A toothed belt drives each washing brush from its motor, outside the head's end plate. Design the outer wall of the belt's guard, which keeps fingers and splashes away. It carries no load.

The brush shaft is the datum; the motor shaft lies 162.3 mm along the belt. The wall stands 48 mm outside the end plate, on two M5 posts on the shafts' line, at 40 and 124. Its neighbour is the guard's rim, a strip of 1.5 mm 5052 bent to a U: 36 mm outside radius round the brush shaft, with straight legs as far as 150. The motor's own cover takes over from there, with an inside radius of 36.5 mm round the motor shaft.

Both shafts end 15 mm behind the wall, and a fitter must be able to reach them without taking the guard off. Caps 46 mm across, with four M4 screws on a 34 circle at 45 degrees, will close whatever openings you leave. We build 400 a year.

Its outline follows the rim: two 36 mm half circles round the shafts, joined by straight sides, 234 × 72 mm in all. A flat plate does this, laser-cut from 2 mm 5052, the same alloy as the rim, so the two can be welded into one guard that lifts off in a piece.

In front of each shaft I leave a 20 mm hole. It is wide enough to get at the shaft's end, and the 46 mm cap covers it by 13 mm all round. Four 5.4 mm holes round each take self-clinching M4 nuts for the cap's screws, pressed in from behind between tumbling and welding, and plugged for the coating. Plain 4.5 mm holes would miss the brief: the screws would need loose nuts behind the wall, which nobody can hold while the guard is on, so the caps couldn't be opened in place. The nuts also set the size of the openings: 20 mm leaves 7 mm from each nut's centre to the edge, about what an M4 nut wants, where 22 mm would leave only 6. It is still wider than the shafts, at 14 and 12 mm.

Two 5.5 mm holes on the centreline meet the posts, so two screws free the whole guard.

The edges are tumbled before welding, and lid and rim are powder-coated together, which also covers the weld.

The model, in OpenSCAD:

```openscad
// Case lid.

$fn = 96;

M5_CLEAR = 5.5;  // clearance hole
M4_CLINCH_HOLE = 5.4;  // self-clinching nut
BELT_CENTRES = 162.305;
CASE_R = 36;
CASE_LID_T = 2;
CASE_POSTS = [40, 124];
CAP_PCD = 34;
LID_CAPS = [0, BELT_CENTRES];

module bolt_circle(pcd, count = 4, start = 45) {
    for (k = [0 : count - 1])
        rotate(start + k * 360 / count)
            translate([pcd / 2, 0])
                children();
}

module case_outline() {
    hull()
        for (x = [0, BELT_CENTRES])
            translate([x, 0])
                circle(r = CASE_R, $fn = 192);
}

module lid() {
    linear_extrude(CASE_LID_T)
        difference() {
            case_outline();

            for (x = CASE_POSTS)
                translate([x, 0])
                    circle(d = M5_CLEAR);

            for (x = LID_CAPS)
                translate([x, 0]) {
                    circle(d = 20);  // leaves the nuts 7 mm to the edge
                    bolt_circle(CAP_PCD)
                        circle(d = M4_CLINCH_HOLE);
                }
        }
}

lid();
```
